Needed: the middle gear of a small reducer that drives one belt of a window-cleaning robot. It turns freely on a fixed steel pin, 2 mm across, between two shoulders 14.2 mm apart. Positions are measured from the first shoulder.

- Output gear: 24 teeth, module 0.6, pressure angle 20°, profile shift −0.3; from 0.5 to 6.5 mm; axis 10.8 mm away. This part must turn twice as fast.
- Driving pinion: acetal, 12 teeth, module 0.6, shift +0.3; from 7.0 to 14.5 mm; axis 12.6 mm away. This part must turn 2.5 times slower.
- Peak torque at the output gear: 0.5 N m, in both directions.
- About 90 rpm, in grease, in a closed box.
- 40,000 a year.

The ratios and centre distances call for 12 teeth on the output side and 30 on the input side, joined in one piece.

At the peak the small teeth push with 0.5 N m / 7.2 mm = 69 N. Over 6 mm of shared width, with a form factor of 0.3, their roots see about 65 MPa. That is around acetal's yield but easy for hardened sintered steel. Pressing also forms both sets of teeth and the bore without cutting, and the pores hold oil for the pin.

The 12 teeth have a shift of +0.3, which thickens their roots; the 30 have −0.3, so both centre distances stay standard. The large teeth are 7 mm wide, which keeps the mating acetal at about 22 MPa.

The part is 13.8 mm long and has 0.4 mm of end play. Its bore is 2.06 mm, leaving 2 mm of metal under the small teeth.

The part in CadQuery (millimetres):

```python
"""Step gear. The pin lies along z, and the first shoulder is at z = 20."""

import math
import cadquery as cq

MODULE, PRESSURE_ANGLE, SHIFT, ROOT_FILLET, STEEL_BACKLASH, POM_BACKLASH = 0.6, 20, 0.3, 0.2, 0.05, 0.07
PINION_TEETH = 12
STEP_TEETH = 30
OUTPUT_FROM = 20.5
STEP_FROM = 27
STEP_W = 7
STEP_ANGLE = 28
WHEEL_ANGLE = 23
GEAR_PIN_D = 2
STEP_PINION_FROM = OUTPUT_FROM - 0.3


def level(z):
    return cq.Workplane("XY", origin=(0, 0, z))


def polar(r, degrees):
    return r * math.cos(math.radians(degrees)), r * math.sin(math.radians(degrees))


def gear_outline(plane, teeth, shift, backlash, turn):
    """Involute teeth with rounded roots, each flank as one arc; a tooth points along turn."""
    r, pressure = MODULE * teeth / 2, math.radians(PRESSURE_ANGLE)
    root, base, tip = r - MODULE * (1.25 - shift), r * math.cos(pressure), r + MODULE * (1 + shift)
    low = root + ROOT_FILLET

    def half(radius):
        roll = math.acos(min(base / radius, 1))
        thickness = MODULE * (math.pi / 2 + 2 * shift * math.tan(pressure)) - backlash
        return math.degrees(thickness / (2 * r) + math.tan(pressure) - pressure - math.tan(roll) + roll)

    start = max(base, low)
    middle = (start + tip) / 2
    outline = plane.moveTo(*polar(start, turn - half(start)))
    for k in range(teeth):
        a, b = turn + 360 * k / teeth, turn + 360 * (k + 1) / teeth
        outline = (
            outline.threePointArc(polar(middle, a - half(middle)), polar(tip, a - half(tip)))
            .lineTo(*polar(tip, a + half(tip)))
            .threePointArc(polar(middle, a + half(middle)), polar(start, a + half(start)))
        )
        if base > low:
            outline = outline.lineTo(*polar(low, a + half(low)))
        outline = outline.threePointArc(polar(root, (a + b) / 2), polar(low, b - half(low)))
        if base > low:
            outline = outline.lineTo(*polar(start, b - half(start)))
    return outline.close()


STEP_PINION = (PINION_TEETH, SHIFT, STEEL_BACKLASH, 180 - STEP_ANGLE)
STEP_GEAR = (STEP_TEETH, -SHIFT, STEEL_BACKLASH + POM_BACKLASH, 180 / STEP_TEETH - WHEEL_ANGLE)
GEAR_BORE = GEAR_PIN_D + 0.06

pinion = gear_outline(level(STEP_PINION_FROM), *STEP_PINION).extrude(STEP_FROM - STEP_PINION_FROM)
wheel = gear_outline(level(STEP_FROM), *STEP_GEAR).extrude(STEP_W)
bore = level(STEP_PINION_FROM).circle(GEAR_BORE / 2).extrude(STEP_FROM + STEP_W - STEP_PINION_FROM)

result = pinion.union(wheel).cut(bore)
```
